This part crosses a quadcopter's 64 mm wide hull and carries one pair of folding arms. Datum: its centre; x across, y aft, z up, as it lies in front. Turned half round about z, and without the heat conductor, the same part carries the rear pair.

- Arms pivot on 4 mm stub pins, from above and below, at x ±47.1. Each knuckle is 14 mm high over its bushes, radius 8.5.
- An arm opens 30° forward of x and folds 113° aft, against 2.5 mm dowels at (±49.6, -12.7) and (±40.8, 13.9).
- A sprung plunger, 5.96 x 17.5 mm, locks each knuckle along x at z -4. Its 3 mm stud is worked from below, over 4.4 mm.
- Motor leads in a 5 mm grommet enter each knuckle at y -3.5, z 1.7, from the hull's middle.
- Hull: seat 17.4 mm wide; M2.5 screws at (±24, ±5.5), from below in front and from above at the rear.
- A heat conductor hangs below on M2 screws at (-10.5, 0) and (-2.5, 0).
- Load: 10 N upward, 165 mm from each pivot.
- Outdoors; 300 a year.

Thrust makes 1.65 N·m at each pivot, and any give there tilts a rotor. I mill the whole beam from 7075, with both clevises and all pin holes in one set-up, so that the four pivot holes are true to each other.

The beam is 20 mm high. Clevis gaps of 14.1 mm take the 14 mm knuckles and leave lugs of 2.95 mm. In the middle a window of the same height lightens it and lets the leads in. There the waist is 12 mm wide, and 10 N acting 166 mm outside the screws bends it with less than 4 MPa.

The window is stepped: 60 mm wide above the centre, where the lead holes break into it, but only 32 mm below, where solid metal must hold the plungers' 19 mm deep bores. A slot under each bore guides the thumb stud and ends its travel. Hard anodising protects the bores against the steel plungers.

The part in CadQuery (millimetres):

```python
"""Hinge beam."""

import math
import cadquery as cq

SPAN = 380
ARM, SWEEP = 165, 30  # hinge to motor; angle of an open arm from x
FOLD = 113  # travel of an arm
HINGE_X = SPAN / 2 - ARM * math.cos(math.radians(SWEEP))
DRILL_POINT = 0.3
BEAM_H, BEAM_W, BEAM_WAIST, GAP = 20, 17, 12, 14.1
POST_X = HINGE_X - 9  # root of the clevis
BEAM_SCREW = (24, 5.5)
WINDOW_X, WINDOW_STEP_X, WINDOW_STEP_Z, WINDOW_R = 30, 16, 0, 3.2
LEAD_HOLE_D, LEAD_HOLE_Y, LEAD_HOLE_Z, LEAD_HOLE_DEPTH = 5, -3.5, 1.7, POST_X - WINDOW_X + WINDOW_R
PIN_D = 4
STOP_D, STOP_HOLE_D = 2.5, 2.48
KNUCKLE_R = 8.5
SOCKET_D = 13.5
DETENT_D, DETENT_Z, DETENT_BORE, DETENT_DEPTH, DETENT_TRAVEL = 6, -4, 19, 2.2, 2.7
DETENT_RESERVE = 1.7  # it can go so much deeper than drawn: about 0.6 takes up the play of pins and plunger, the rest is for tolerance and wear
PLUNGER_TIP = HINGE_X - KNUCKLE_R + DETENT_DEPTH
STUD_D = 3
STUD_AT = 3.3
STUD_SLOT = 3.2
BRIDGE_SCREWS = [(-10.5, 0), (-2.5, 0)]


def outline(points):
    """A polygon; a third number rounds that corner."""
    corners = [p[:2] for p in points]
    sketch = cq.Sketch().polygon([*corners, corners[0]])
    for x, y, radius in (p for p in points if len(p) == 3):
        sketch = sketch.vertices(cq.selectors.NearestToPointSelector((x, y, 0))).fillet(radius).reset()
    return sketch


def drilled(d, depth, y, z):
    """The room of a blind hole from the root of the +x clevis inward, with the drill's point."""
    return (
        cq.Workplane("XY", origin=(POST_X, y, z))
        .polyline([(0, 0), (0, d / 2), (-depth, d / 2), (-depth - DRILL_POINT * d, 0)])
        .close()
        .revolve(360, (0, 0, 0), (1, 0, 0))
    )


def mirrored(half):
    """An outline from its +x half."""
    return [*half, *[(-p[0], *p[1:]) for p in reversed(half)]]


def pairs(*points):
    return [(s * x, y) for x, y in points for s in (1, -1)]


def on_arm(along, across, angle):
    """A point of the arm on the +x side, in the beam's frame, with the arm at that angle from x."""
    c, s = math.cos(math.radians(angle)), math.sin(math.radians(angle))
    return HINGE_X + along * c - across * s, along * s + across * c


STOP_PINS = pairs(on_arm(8.5, -KNUCKLE_R - STOP_D / 2, -SWEEP), on_arm(13, (SOCKET_D + STOP_D) / 2, FOLD - SWEEP))


def beam_outline():
    w, waist, x = BEAM_W / 2, BEAM_WAIST / 2, HINGE_X
    return outline(mirrored([(13, -waist, 5), (18, -w, 3), (x - 6.5, -w, 4.5), (x - 1.5, -15.7, 2), (x + 5.8, -15.7, 3), (x + 5.8, 4, 5),
                             (x - 3, 17, 2), (x - 10.6, 17, 1), (x - 10.6, w, 4.5), (18, w, 3), (13, waist, 5)]))


def beam_window():
    return outline(mirrored([(WINDOW_STEP_X, -GAP / 2, WINDOW_R), (WINDOW_STEP_X, WINDOW_STEP_Z, 1), (WINDOW_X, WINDOW_STEP_Z, WINDOW_R), (WINDOW_X, GAP / 2, WINDOW_R)]))


STUD_WAY = [PLUNGER_TIP - STUD_AT + end for end in ((STUD_SLOT - STUD_D) / 2 - DETENT_TRAVEL, DETENT_RESERVE - (STUD_SLOT - STUD_D) / 2)]  # centres of the slot's ends

beam = cq.Workplane("XY").placeSketch(beam_outline()).extrude(BEAM_H / 2, both=True)
window = cq.Workplane("XZ").placeSketch(beam_window()).extrude(BEAM_W, both=True)

clevis_gap = cq.Workplane("XY").box(20, 40, GAP).translate((POST_X + 10, 0, 0))
detent_bore = drilled(DETENT_D, DETENT_BORE, 0, DETENT_Z)
lead_hole = drilled(LEAD_HOLE_D, LEAD_HOLE_DEPTH, LEAD_HOLE_Y, LEAD_HOLE_Z)
stud_slot = (
    cq.Workplane("XY", origin=(sum(STUD_WAY) / 2, 0, -BEAM_H / 2))
    .slot2D(STUD_WAY[1] - STUD_WAY[0] + STUD_SLOT, STUD_SLOT)
    .extrude(BEAM_H / 2 + DETENT_Z)
)

beam = beam.cut(window)
for room in (clevis_gap, detent_bore, lead_hole, stud_slot):
    beam = beam.cut(room).cut(room.mirror("YZ"))

result = (
    beam.copyWorkplane(cq.Workplane("XY", origin=(0, 0, BEAM_H / 2)))
    .pushPoints(pairs((HINGE_X, 0)))
    .hole(PIN_D)
    .pushPoints(STOP_PINS)
    .hole(STOP_HOLE_D)
    .rarray(2 * BEAM_SCREW[0], 2 * BEAM_SCREW[1], 2, 2)
    .hole(2.5)
    .copyWorkplane(cq.Workplane("XY"))
    .pushPoints(BRIDGE_SCREWS)
    .hole(2)
)
```
